Outer half of the flat gearbox that turns a floor robot's right side brush. Datum: brush axis and the motor's mounting face; x right, y rearward, z toward the floor.

- Base plate: fills z 0 to 1.8; a rim on it enters the case up to z 2.8, 0.1 mm clear of the wall. Its three 2 mm pins end at z 15, the output's inside its stub.
- Gears: first at (−25.2, −12.4), 23.6 across, top at z 9.6. Second at (−15.5, 1.4), 27.7 across, top at z 14.0. Output on the brush axis, 24.7 across, top at z 13.8, with a recess 18.4 across down to z 11.6.
- Motor screw's head inside: (−14, −25.5).
- Output journal: 8.6 mm from z 11.6 to 13.6, then a square stub. The brush's sleeve, 10 mm across, dips round the stub from z 13.7.
- Chassis: bosses meet the case at z 3.6, screws of 2.9 mm at (7, 18.6), (−33.8, 11), (−27.2, −31.8). A wall at z 16.2 has a 27 mm hole round the brush.
- Torque 0.2 N m at stall; dust and hair outside, grease inside.
- 60,000 a year.

Pins pressed into one moulding must enter another, and the two never shrink quite alike. So the first gear's pin gets a round hole of 2.02 mm here, and the second a slot along the line between them, with 0.2 mm of float each way. The case still drops on by hand.

The shape is a belt round the three gears and the motor screw, with 1.6 mm walls and a 1.8 mm end wall at z 16, just short of the chassis. ABS is stiff enough for a stall torque of 0.2 N m and moulds cleanly with 1° of draft. Everything opens along z, so there are no slides.

The journal runs in a bore of 8.8 mm. Outside it a well, 10.8 mm across and 2.6 mm deep, lets the brush's sleeve sink in round the stub, which keeps hair from a straight path to the bearing.

A 1.8 mm flange carries three ears, whose screws also clamp the plate.

The part in CadQuery (millimetres):

```python
"""Right brush case."""

import math
import cadquery as cq

RIB = 1.6
DRAFT = 0.6
ROOT_R = 0.8  # inside corners at the roots of thin walls and ribs
SCREW_CLEAR = 3.1
RUNNING = 0.2
PIN_LENGTH = 14.0
PIN_SLIP, PIN_FLOAT = 2.02, 0.2  # the seat of its free end, and how far a slotted one lets it lie off either way
BRUSH_PINION = (0.5, 14, 0.35)
FIRST_WHEEL, FIRST_PINION = (0.5, 46, -0.35), (0.6, 11, 0.35)
SECOND_WHEEL, SECOND_PINION = (0.6, 45, -0.35), (0.6, 12, 0.35)
STUB_WHEEL = (0.6, 40, -0.35)
BOX_FLOOR = 1.8
BOX_DEPTH = 16.0
PIN_Z = 1.0
END_PLAY = 0.2
FIRST_Z = (2.6, 5.6, 9.6)
OUTPUT_WEB = 11.6
MOTOR_SCREW_R = 8.5
JOURNAL_D = 8.6
STUB_WELL_D = 10.8
BRUSH_TRAIN_TURNS = (175.0, 235.0, -20.0)  # from each axis to the next, output first
BRUSH_SCREWS, BRUSH_EAR_T = [(7.0, 18.6), (-33.8, 11.0), (-27.2, -31.8)], 1.8


def polar(r, angle, about=(0.0, 0.0)):
    return (about[0] + r * math.cos(math.radians(angle)), about[1] + r * math.sin(math.radians(angle)))


def belt(circles, z, grow=0.0):
    """The outline, at height z, of a belt round circles (centre, radius), which are listed anticlockwise."""
    rounds = [(c, r + grow) for c, r in circles]
    pairs = list(zip(rounds, rounds[1:] + rounds[:1]))
    ways = [math.degrees(math.atan2(b[1] - a[1], b[0] - a[0]) - math.acos((p - q) / math.dist(a, b))) for (a, p), (b, q) in pairs]
    first, r = rounds[0]
    wire = cq.Workplane("XY", origin=(0, 0, z)).moveTo(*polar(r, ways[0], first))
    for (_, (b, q)), way, onward in zip(pairs, ways, ways[1:] + ways[:1]):
        turn = (onward - way) % 360
        wire = wire.lineTo(*polar(q, way, b)).threePointArc(polar(q, way + turn / 2, b), polar(q, way + turn, b))
    return wire.close()


def slot(a, b, width, z):
    return belt([(a, width / 2), (b, width / 2)], z)


def centres(a, b):
    return a[0] * (a[1] + b[1]) / 2


def tip_r(gear):
    return gear[0] * (gear[1] / 2 + 1 + gear[2])


def standing(d, at, tip, root):
    """A round boss or pocket that has its diameter at its tip and widens to its root."""
    return cq.Workplane("XY", origin=(*at, tip)).circle(d / 2).extrude(root - tip, taper=-DRAFT)


def seat(d, at, mouth, floor):
    """A cored hole with a lead-in."""
    points = [(0, mouth), (d / 2 + 0.3, mouth), (d / 2, mouth + 0.3), (d / 2, floor), (0, floor)]
    return cq.Workplane("XZ").polyline(points).close().revolve(360, (0, 0, 0), (0, 1, 0)).translate((*at, 0))


def pin_ends(first, second):
    """Seats for the free ends of the first and second gears' pins: a hole, and a slot in line with it, which takes up the scatter of their distance."""
    ceiling, floor = BOX_DEPTH - BOX_FLOOR, PIN_Z + PIN_LENGTH + 0.1
    way = math.degrees(math.atan2(second[1] - first[1], second[0] - first[0]))
    ends = polar(-PIN_FLOAT, way, second), polar(PIN_FLOAT, way, second)
    long_hole = slot(*ends, PIN_SLIP, ceiling).extrude(floor - ceiling)
    lead_in = slot(*ends, PIN_SLIP + 0.6, ceiling).extrude(0.3, taper=45)
    return seat(PIN_SLIP, first, FIRST_Z[2] + END_PLAY, floor), long_hole.union(lead_in)


BRUSH_STAGES = [(BRUSH_PINION, FIRST_WHEEL), (FIRST_PINION, SECOND_WHEEL), (SECOND_PINION, STUB_WHEEL)]
BRUSH_AXES = [(0.0, 0.0)]
for stage, way in zip(reversed(BRUSH_STAGES), BRUSH_TRAIN_TURNS):
    BRUSH_AXES = [polar(centres(*stage), way, BRUSH_AXES[0])] + BRUSH_AXES
BRUSH_MOTOR_SCREWS = [polar(MOTOR_SCREW_R, BRUSH_TRAIN_TURNS[2] + a, BRUSH_AXES[0]) for a in (90, -90)]


def brush_box_outline(grow):
    _, first, second, output = BRUSH_AXES
    rounds = [(output, tip_r(STUB_WHEEL) + 0.6), (second, tip_r(SECOND_WHEEL) + 0.6), (first, tip_r(FIRST_WHEEL) + 0.6), (BRUSH_MOTOR_SCREWS[1], 3.4)]
    return belt(rounds, BOX_FLOOR, grow)


def brush_flange():
    flange = brush_box_outline(RIB + 0.2).extrude(BRUSH_EAR_T, taper=1)
    for at in BRUSH_SCREWS:
        nearest = min(BRUSH_AXES[1:], key=lambda axis: math.dist(axis, at))
        flange = flange.union(slot(at, nearest, 7, BOX_FLOOR).extrude(BRUSH_EAR_T, taper=1))
    for at in BRUSH_SCREWS:
        flange = flange.cut(cq.Workplane("XY", origin=(*at, BOX_FLOOR)).circle(SCREW_CLEAR / 2).extrude(BRUSH_EAR_T, taper=-1))
    return flange


def make_right_brush_case():
    ceiling = BOX_DEPTH - BOX_FLOOR
    output = BRUSH_AXES[3]
    pocket = brush_box_outline(0.15).extrude(ceiling - BOX_FLOOR, taper=1).faces(">Z").edges().fillet(ROOT_R)
    pin_hole, pin_slot = pin_ends(*BRUSH_AXES[1:3])
    return (
        brush_box_outline(RIB + 0.15)
        .extrude(BOX_DEPTH - BOX_FLOOR, taper=1)
        .union(brush_flange())
        .cut(pocket)
        .union(standing(5, BRUSH_AXES[1], FIRST_Z[2] + END_PLAY, ceiling))
        .union(standing(STUB_WELL_D + 3, output, OUTPUT_WEB + END_PLAY, ceiling))
        .cut(pin_hole)
        .cut(pin_slot)
        .cut(standing(STUB_WELL_D, output, BOX_DEPTH - 2.6, BOX_DEPTH))
        .cut(seat(JOURNAL_D + RUNNING, output, OUTPUT_WEB + END_PLAY, BOX_DEPTH))
    )


result = make_right_brush_case()
```
